Each end switch on a robot track's carriage hangs from one of these; at two per track that makes 120 a year. The switch is an M18 inductive type with two thin nuts, 24 mm across flats, and looks sideways at a cam on the bed. Its axis is 95 mm below two M6 threads, 26 mm apart, in the upright side of the carriage. That side ends 115 mm above the switch's axis, and the top of the bed passes 20 mm below the axis. The gap to the cam must be adjustable, and so must the place along the track where the switch trips, by about 5 mm either way. There is no load beyond the switch and its lead.

Two adjustments are asked for, and a flat plate gives both. The switch's own thread and nuts set the gap through an 18.5 mm hole. Two slots, 19 x 6.6 mm and lying along the track, let the plate shift 6 mm either way to set the trip point.

It is laser cut from 4 mm S235, tumbled and zinc plated, with no bends. The carriage's side is already upright, so the plate simply hangs down from it.

Below the axis the plate reaches 18 mm, enough for the nuts' 13.9 mm corner radius, and clears the bed by 2 mm. Above, it ends 108 mm up, 7 mm below the top of the carriage's side. A width of 56 mm leaves 5.5 mm of metal outside each slot.

CAD program (FreeCAD, mm):

```python
"""Switch holder, drawn lying flat: on the carriage Y points up and X along the track. The origin is on the switch's axis."""

import FreeCAD as App
import Part
from FreeCAD import Vector

CLEAR = {4: 4.5, 5: 5.5, 6: 6.6, 8: 9, 10: 11, 12: 13.5, 16: 17.5, 20: 22}


def row(count, pitch):
    """Evenly spaced places about zero."""
    return [(k - (count - 1) / 2) * pitch for k in range(count)]


def grid(xs, ys):
    return [(x, y) for x in xs for y in ys]


HOLDER_W, HOLDER_T, HOLDER_SPAN, HOLDER_XS, HOLDER_ROW, HOLDER_SLOT = 56, 4, (-18, 108), row(2, 26), 95, 19


def slots(spots, length, width, deep):
    """Round-ended cutters along X, reaching deep to each side of the XY plane."""
    r = width / 2
    c = length / 2 - r
    wire = Part.Wire([
        Part.LineSegment(Vector(-c, -r, -deep), Vector(c, -r, -deep)).toShape(),
        Part.Arc(Vector(c, -r, -deep), Vector(c + r, 0, -deep), Vector(c, r, -deep)).toShape(),
        Part.LineSegment(Vector(c, r, -deep), Vector(-c, r, -deep)).toShape(),
        Part.Arc(Vector(-c, r, -deep), Vector(-c - r, 0, -deep), Vector(-c, -r, -deep)).toShape(),
    ])
    slot = Part.Face(wire).extrude(Vector(0, 0, 2 * deep))
    return [slot.translated(Vector(x, y, 0)) for x, y in spots]


holder = Part.makeBox(HOLDER_W, HOLDER_SPAN[1] - HOLDER_SPAN[0], HOLDER_T, Vector(-HOLDER_W / 2, HOLDER_SPAN[0], 0))
holder = holder.makeFillet(5, [e for e in holder.Edges if e.BoundBox.ZLength > HOLDER_T / 2])
holder = holder.cut(Part.makeCylinder(18.5 / 2, HOLDER_T))  # for an M18 switch, whose two nuts set its gap
for slot in slots(grid(HOLDER_XS, [HOLDER_ROW]), HOLDER_SLOT, CLEAR[6], HOLDER_T):
    holder = holder.cut(slot)

result = holder
Part.show(result)
```
